- One half of a hollow float that rides on a pool cleaner's cable and keeps it off the robot. Its twin is welded to it by ultrasound.
- Datum: the seam, z = 0, with z away from the twin.
- Cable: 11 mm over its foam coat, through the middle. A cable tie beyond each end of the float stops it sliding.
- The twin is 65 mm across at the seam. It has a tongue there, 60 mm inside and 62.5 mm outside, which reaches 2 mm into your half.
- The twin also has two weld beads 0.4 mm high, on radii of 6.7 and 31.9 mm. Your half must offer a flat face to both.
- The finished float should lift at least 1.5 N net, and be no longer than 120 mm.
- It may be dragged down to 3.5 m.
- 20,000 a year.

The float must stay tight at two seams, one at the rim and one round the cable. So the half is a cup with a tube up its middle, and both end flush at the seam, where the beads meet them.

The cup is 65 mm across at the seam and curves in to 41 mm at its far end, 51 mm away, with a rounded edge. Two such halves displace about 250 cm³ and weigh about 61 g, so they lift 1.9 N net.

The cup's walls are 2.5 mm and the tube's is 2 mm. Inside the rim, a step 2 mm deep and 62.6 mm across takes the twin's tongue, which lines up the halves before welding. That leaves an outer lip 1.2 mm thick for the bead to melt into. The tube's bore starts at 11.4 mm and opens slightly outward as draft, so the cable threads through freely.

ABS welds well by ultrasound and is light enough. The mould parts at the seam and needs no slides.

CAD program (CadQuery, mm):

```python
"""Float socket half."""

from math import radians, tan
import cadquery as cq

WALL = 2.5
DRAFT = 0.6  # degrees, on ribs, bosses and bores
LEAN = tan(radians(DRAFT))
CABLE_D = 11
FLOAT_R = 32.5
FLOAT_END_R = 20.5
FLOAT_HALF = 51
WELD_BEAD = 0.4


def turned(profile):
    """A profile of (r, z) corners revolved about Z."""
    return cq.Workplane("XZ").polyline(profile).close().revolve(360, (0, 0, 0), (0, 1, 0))


def post(r, tip, root):
    """A round boss or core pin: radius r at its tip, drafted toward its root."""
    return turned([(0, tip), (r, tip), (r + LEAN * abs(root - tip), root), (0, root)])


def float_form(w):
    rim = cq.Vector(FLOAT_R - w, 0, 0)
    shoulder = cq.Vector(FLOAT_END_R - w * 0.7, 0, FLOAT_HALF - w)
    side = cq.Edge.makeTangentArc(rim, cq.Vector(-0.02, 0, 1), shoulder)
    rest = cq.Wire.makePolygon([shoulder, cq.Vector(0, 0, FLOAT_HALF - w), cq.Vector(0, 0, 0), rim])
    section = cq.Wire.assembleEdges([side, *rest.Edges()])
    corner = max(section.Vertices(), key=lambda v: v.X + v.Z)
    section = section.fillet2D(7 - w, [corner])
    return cq.Workplane("XZ").add(section).toPending().revolve(360, (0, 0, 0), (0, 1, 0))


tongue = False

bore, joint = CABLE_D / 2 + 0.2, FLOAT_R - WALL / 2
half = (
    float_form(0)
    .cut(float_form(WALL))
    .union(post(bore + 2, 0, FLOAT_HALF - 1))
    .cut(post(bore, -1, FLOAT_HALF + 1))
)
if tongue:
    half = half.union(turned([(FLOAT_R - WALL, 0), (joint, 0), (joint - 0.1, -2), (FLOAT_R - WALL, -2)]))
    for r in (bore + 1, FLOAT_R - WALL / 4):
        half = half.union(
            turned([(r - WELD_BEAD, 0), (r - 0.1, -WELD_BEAD), (r + 0.1, -WELD_BEAD), (r + WELD_BEAD, 0)])
        )
else:
    half = half.cut(turned([(FLOAT_R - 4, 0), (joint + 0.05, 0), (joint - 0.05, 2), (FLOAT_R - 4, 2)]))

result = half
```
